A drone's stabilised camera hangs from this part, and the aircraft lands on that camera.

- Datum: the camera's vertical axis, x across, y aft; z 0 is the part's underside. Dimensions in mm.
- Carried by two plywood walls, 3 thick, centred at y ±79.5. They may be slotted.
- Four dampers with M4 studs at (±40, ±62).
- Four landing buffers, 18 diameter, stuck underneath at (±27, ±46).
- Two M5 safety screws at (±72, 0), which catch the camera if a damper tears.
- A cable bends over on the axis, 1.5 below the part, and rises about 10 with the camera on landing.
- Loads: 700 N upward through the buffers; 100 N downward in flight (2.5 kg at 4 g).
- Damp air, up to 45 °C.
- One per aircraft, 100 a year.

Landing governs. Each wall takes 350 N, and the buffers stand 33.5 mm inside the walls, so the part bends with 11.7 N m between them.

I use 6 mm birch plywood, laser-cut and varnished. It is light, flat and easy to bond to the walls. The plate is 112 mm wide. A 30 x 70 mm window leaves room for the cable to rise on the axis. Beside it 82 mm of width remain: 11.7 N m / 492 mm³ = 24 MPa, against about 70 for the plywood along its face grain. That grain must run from wall to wall, since across it the plywood bears only about 40.

Two tabs at each end, 24 mm wide at x ±40, pass through the walls to their outer faces. They stand in line with the dampers, so the hanging load has a short way into the walls.

Rounded ears widen the plate to 168 mm at the middle, only where the safety screws need them. Holes of 6.2 and 7.2 mm take flanged bonding nuts from above, whose flanges spread the pull over the wood.

The model, in CadQuery:

```python
"""Payload deck. The payload hangs from it, and on the ground the aircraft rests on it; the two walls take its load."""

import cadquery as cq

SIDES = (1, -1)  # left, right
PLY = 3
THICK_PLY = 6
PLAY = 0.2  # of the plate between the walls, and of the nuts' barrels in their holes
TAB = 24
PAYLOAD_WALL_OFF = 79.5
PAYLOAD_DECK_W, PAYLOAD_DECK_WINDOW = 112, (30, 70)
DAMPER_AT = (40, 62)
CATCH_X = 72
DAMPER_SPOTS = [(s * DAMPER_AT[0], k * DAMPER_AT[1]) for s in SIDES for k in SIDES]
CATCH_SPOTS = [(s * CATCH_X, 0) for s in SIDES]
NUT_BARREL = {4: 6, 5: 7}

plate = cq.Workplane("XY").rect(PAYLOAD_DECK_W, 2 * PAYLOAD_WALL_OFF - PLY - PLAY).extrude(THICK_PLY)
tabs = (
    cq.Workplane("XY")
    .rarray(2 * DAMPER_AT[0], 1, 2, 1)
    .rect(TAB, 2 * PAYLOAD_WALL_OFF + PLY)
    .extrude(THICK_PLY)
)
catches = cq.Workplane("XY").slot2D(2 * CATCH_X + TAB, TAB).extrude(THICK_PLY)
window = cq.Workplane("XY").rect(*PAYLOAD_DECK_WINDOW).extrude(THICK_PLY).edges("|Z").fillet(12)

deck = plate.union(tabs).union(catches).cut(window)
for spots, thread in ((DAMPER_SPOTS, 4), (CATCH_SPOTS, 5)):
    deck = (
        deck.faces(">Z")
        .workplane(origin=(0, 0, 0))
        .pushPoints(spots)
        .hole(NUT_BARREL[thread] + PLAY)
    )

result = deck
```
